Users pull a plastic waste-water bottle out of the front of a machine and push it back until it meets a seal. Something has to carry the bottle, guide it and stop it at the right depth.

- Bottle: 126 mm wide, 124 mm deep, up to 3.5 kg full. Its lower side edges are rounded to 22 mm, and its rear edge to 7 mm.
- Datum: the bottle's rear face when home, and its underside.
- The surrounding steel pocket is 131 mm wide inside; its rear wall is 11.5 mm behind the datum. The piece is welded into it.
- The front must stay at least 5 mm behind the bottle's front face.
- Push: about 25 N by hand.
- Drips of warm water are likely.
- 600 a year.

Three jobs, carrying, guiding and stopping, fit in one bent piece. I use 1.5 mm DC01, laser-cut, bent, welded into the steel pocket and then painted against drips.

The side walls are 131 mm apart outside, so they meet the pocket for welding. Inside they leave 128 mm, 1 mm on each side of the bottle. They rise 50 mm, well past its 22 mm rounded edges, so they guide on its flat flanks.

The rear lip's front face lies on the datum and stops the bottle there. At 30 mm high it reaches past the rounded edges onto the flat rear face.

The floor is 116 mm long, so it ends 8 mm behind the bottle's front. The side walls stop 4 mm short of the rear lip, and the lip is narrower than the floor. These open corners let all three edges bend without tearing.

The part in OpenSCAD (millimetres):

```openscad
// Bottle tray. Its rear lip, on y = 0, stops the bottle.

$fn = 96;

BRACKET = 1.5;
BOTTLE_W = 126;
BOTTLE_D = 124;
POCKET_HALF = BOTTLE_W / 2 + 1 + BRACKET;

m = BRACKET / 2;
long = BOTTLE_D - 8;
half = POCKET_HALF - m;

function arc(c, r, a0, a1, n = $fn / 4) =
    [for (i = [0:n]) let (a = a0 + (a1 - a0) * i / n) c + r * [cos(a), sin(a)]];

// The section of bent sheet, with its sharp inner corner on the origin:
// the floor runs to -x and the wall rises along +y. r is the inner radius.
module strip(floor_l, wall_h, t, r) {
    polygon(concat(
        [[-floor_l, -t]],
        arc([-r, r], r + t, -90, 0),
        [[t, wall_h], [0, wall_h]],
        arc([-r, r], r, 0, -90),
        [[-floor_l, 0]]
    ));
}

union() {
    // floor and rear lip
    rotate([90, 0, 90])
        linear_extrude(height = 2 * (half - 4), center = true)
            strip(long, 30, BRACKET, BRACKET);

    // floor and side walls
    translate([0, -4, 0])
        rotate([90, 0, 0])
            linear_extrude(height = long - 4)
                for (side = [0, 1])
                    mirror([side, 0])
                        translate([half - m, 0])
                            strip(half, 50, BRACKET, BRACKET);
}
```
